Each corner of a window robot feels for the glass with a sprung plunger: this part. Off an edge it drops 3 mm; over a bump it rises 1 mm. Heights are from the glass, on its axis.

- A roller, 9.8 mm high, turns on it. Its bore widens from 5.8 to 5.94 mm upward. An M3 washer whose top is at 4.2, held by a 2.9 mm tapping screw from below, keeps it from falling off.
- The chassis guides it in a sleeve from 12.2 to 21, 9 mm outside, with a bore that narrows from 5.87 to 5.63 upward. A skirt of 20.7 mm bore backs it from 11 to 16 on the half toward the robot's middle; the outer half is open.
- A spring, 12 mm across, pushes down from the chassis at 16 with about 1 N. It needs 4.8 mm of height.
- A sensor flag sits on its top end at 24, with a 2.2 mm tapping screw.

Expect water, and sideways knocks on window frames. We need 200,000 a year.

With only 1 N to move it, the probe must slide without grease and in water. Acetal does that, and it moulds in one piece.

The stem is 5.6 mm across at the cup and narrows to 5.36 mm at the top. This follows the sleeve's own taper and is the draft the mould needs. Below the cup a journal, which narrows from 5.6 to 5.48 mm downward, carries the roller with about 0.16 mm of play all round. The cup's underside at 10 keeps the roller down, with 0.2 mm to spare.

The cup is 20 mm across and holds the spring on a 1.2 mm floor at 11.2, which gives it its 4.8 mm. The floor meets the sleeve after 1 mm of rise, so it is also the upper stop. In a knock the cup's side meets the skirt after 0.35 mm, before the thin stem bends far.

A screw hole enters from each end: 2.3 mm below, and 1.85 mm narrowing to 1.5 mm above. Their mould pins meet at a step at 15.

The part in CadQuery (millimetres):

```python
"""Probe."""

import math
import cadquery as cq

DRAFT = 1
PILOT = 2.3
SMALL_PILOT = 1.75
PROBE_D, PROBE_Z = 20, (10, 14.8)
PROBE_TRAVEL = (-3, 1)
STEM_D = 5.6
JOURNAL_Z = 4.2
SLEEVE_TOP = 21
PROBE_FLOOR = PROBE_Z[0] + 1.2
STEM_TOP = SLEEVE_TOP - PROBE_TRAVEL[0]
FLAG_PILOT_L = 9


def slope(angle):
    return math.tan(math.radians(angle))


r, stem, (foot, top), step = PROBE_D / 2, STEM_D / 2, PROBE_Z, STEM_TOP - FLAG_PILOT_L

# Deep hole for a tapping screw: drafted, and d across where the thread bites.
pilot = (SMALL_PILOT + 0.1) / 2
pilot_end = pilot - FLAG_PILOT_L * slope(DRAFT)

# A profile of (radius, height) revolved about z.
probe = (
    cq.Workplane("XZ")
    .polyline([
        (PILOT / 2, JOURNAL_Z), (stem - 0.3, JOURNAL_Z), (stem - 0.06, JOURNAL_Z + 0.3), (stem, foot), (r, foot), (r - 0.06, top), (r - 1.5, top),
        (r - 1.6, PROBE_FLOOR), (stem, PROBE_FLOOR), (stem - 0.12, STEM_TOP), (pilot, STEM_TOP), (pilot_end, step), (PILOT / 2, step),
    ])
    .close()
    .revolve(360, (0, 0), (0, 1))
)

result = probe
```
